- Joins a stone clamp to the slewing ring it hangs from.
- Datum: the ring's axis and the underside of its outer race.
- The outer race has a 310 mm bore, which must centre the clamp, and twelve through holes for M12 screws from above, on a 356 mm circle, the first at 15 degrees.
- The inner race, 230 mm inside, starts 14 mm above the datum and must turn freely.
- The clamp frame below has eight M12 threads, 70 mm to either side of the axis, at -63, -21, +21 and +63 mm along it. Those screws must go in from above.
- Air hoses and sensor leads pass along the axis in a bundle of up to 80 mm.
- Load: 10.8 kN hanging, 1.3 kN m tilting and 860 N m turning.
- 30 a year.

A four-point ring runs tight if its seat is uneven, so the face must be flat and square to the spigot. That calls for turning, with both cut in one chucking. The blank is a plasma-cut disc of S235.

The disc is 410 mm across, which leaves 27 mm outside the screw circle. At 25 mm it gives the twelve M12 threads two diameters. The spigot is 309.9 mm, for 0.1 mm of play in the race, with a 1 mm chamfer to start it. It is 4 mm high and so stays 10 mm clear of the inner race.

Eight 13.5 mm holes lead to the frame. Their screw heads stand above the spigot, within 104 mm of the axis, and so fit inside the inner race's 115 mm radius. Hanging load alone is 1.35 kN a screw. A 100 mm hole in the middle passes the hoses with room to move.

The part in FreeCAD (millimetres):

```python
"""Ring seat. z = 0 is its underside; the datum, the underside of the outer race, lies at z = 25."""

import math

import FreeCAD as App
import Part
from FreeCAD import Vector

CLEAR = {5: 5.5, 6: 6.6, 8: 9, 10: 11, 12: 13.5, 14: 15.5, 16: 17.5, 20: 22, 24: 26}  # ISO 273 clearance holes


def row(count, pitch, middle=0):
    return [middle + (k - (count - 1) / 2) * pitch for k in range(count)]


def circle(d, count, start, x=0, y=0):
    turns = [math.radians(start + 360 * k / count) for k in range(count)]
    return [(x + d / 2 * math.cos(t), y + d / 2 * math.sin(t)) for t in turns]


LEAD_IN, PILOT_PLAY = 1, 0.1  # the chamfer on the spigot's top edge, and the spigot's play in the race
RING_RACE = 310
RING_OUTER_BOLTS = circle(356, 12, 15)
SEAT_D, SEAT_T, SEAT_HOLE, SPIGOT_H = 410, 25, 100, 4
SEAT_BAR_X = 70
SEAT_SCREWS = row(4, 42)


def drill(d, places):
    return [Part.makeCylinder(d / 2, SEAT_T + SPIGOT_H + 2, Vector(x, y, -1)) for x, y in places]


seat = Part.makeCylinder(SEAT_D / 2, SEAT_T)
spigot = Part.makeCylinder((RING_RACE - PILOT_PLAY) / 2, SPIGOT_H, Vector(0, 0, SEAT_T))
top = [e for e in spigot.Edges if abs(e.CenterOfMass.z - SEAT_T - SPIGOT_H) < 1e-4]
spigot = spigot.makeChamfer(LEAD_IN, top)
seat = seat.fuse(spigot).removeSplitter()

holes = drill(SEAT_HOLE, [(0, 0)])
holes += drill(12, RING_OUTER_BOLTS)
holes += drill(CLEAR[12], [(x, y) for x in row(2, 2 * SEAT_BAR_X) for y in SEAT_SCREWS])
seat = seat.cut(holes)

result = seat
Part.show(result)
```
